Fitters sight the target line of a putting machine in a small round mirror, 54 mm across and 18 g, which this part holds. It fixes to the flat right side of a cradle by two M4 threads, 8.5 and 18.5 mm behind the cradle's front edge. The mirror is glued on and must stand ahead of that edge, facing forward and turned 26 degrees outward. The cradle swings with every stroke and is handled all day, so allow for a 30 N knock at the mirror. Use is indoors, at two pieces a year.

One strip with one bend meets this: 304 stainless, laser-cut 25.4 mm wide from 3.04 mm sheet. It needs no paint where hands touch it.

A foot 32 mm long carries two 4.5 mm holes, 6 and 16 mm from its end. The strip then turns through 116 degrees on a 3.5 mm inner radius, which points the outside of the second leg 26 degrees outward from straight ahead. That leg is also 32 mm long and gives the glue a flat face.

The second leg leans back over the foot but ends 21 mm from the foot's end. The nearer screw's head reaches to about 20 mm, so a key still comes straight down on both screws. A 30 N knock, some 40 mm from the screw, bends the strip with 1,200 / 32.2 = 37 MPa where the screw's hole narrows it to 20.9 mm, so it springs back.

CAD program (build123d, mm):

```python
"""Mirror bracket. X runs forward from the foot's end, 24.5 mm behind the cradle's front edge; Z runs outward from the cradle's side."""

from build123d import *

CLEAR = {3: 3.4, 4: 4.5, 5: 5.5, 6: 6.6, 8: 8.5}
BRACKET_T, BRACKET_R, BRACKET_W, BRACKET_LEG, BRACKET_BEND, BRACKET_HOLES = 3.04, 3.5, 25.4, 32, 116, [(6, 0), (16, 0)]

outer = BRACKET_R + BRACKET_T
with BuildPart() as bracket:
    with BuildSketch(Plane.XZ):
        with BuildLine():
            foot = Line((0, BRACKET_T / 2), (BRACKET_LEG, BRACKET_T / 2))
            bend = JernArc(foot @ 1, foot % 1, outer - BRACKET_T / 2, BRACKET_BEND)
            PolarLine(bend @ 1, BRACKET_LEG, BRACKET_BEND)
        trace(line_width=BRACKET_T)
    extrude(amount=BRACKET_W / 2, both=True)
    with Locations(*BRACKET_HOLES):
        Hole(CLEAR[4] / 2, 2 * BRACKET_T)

result = bracket.part
```
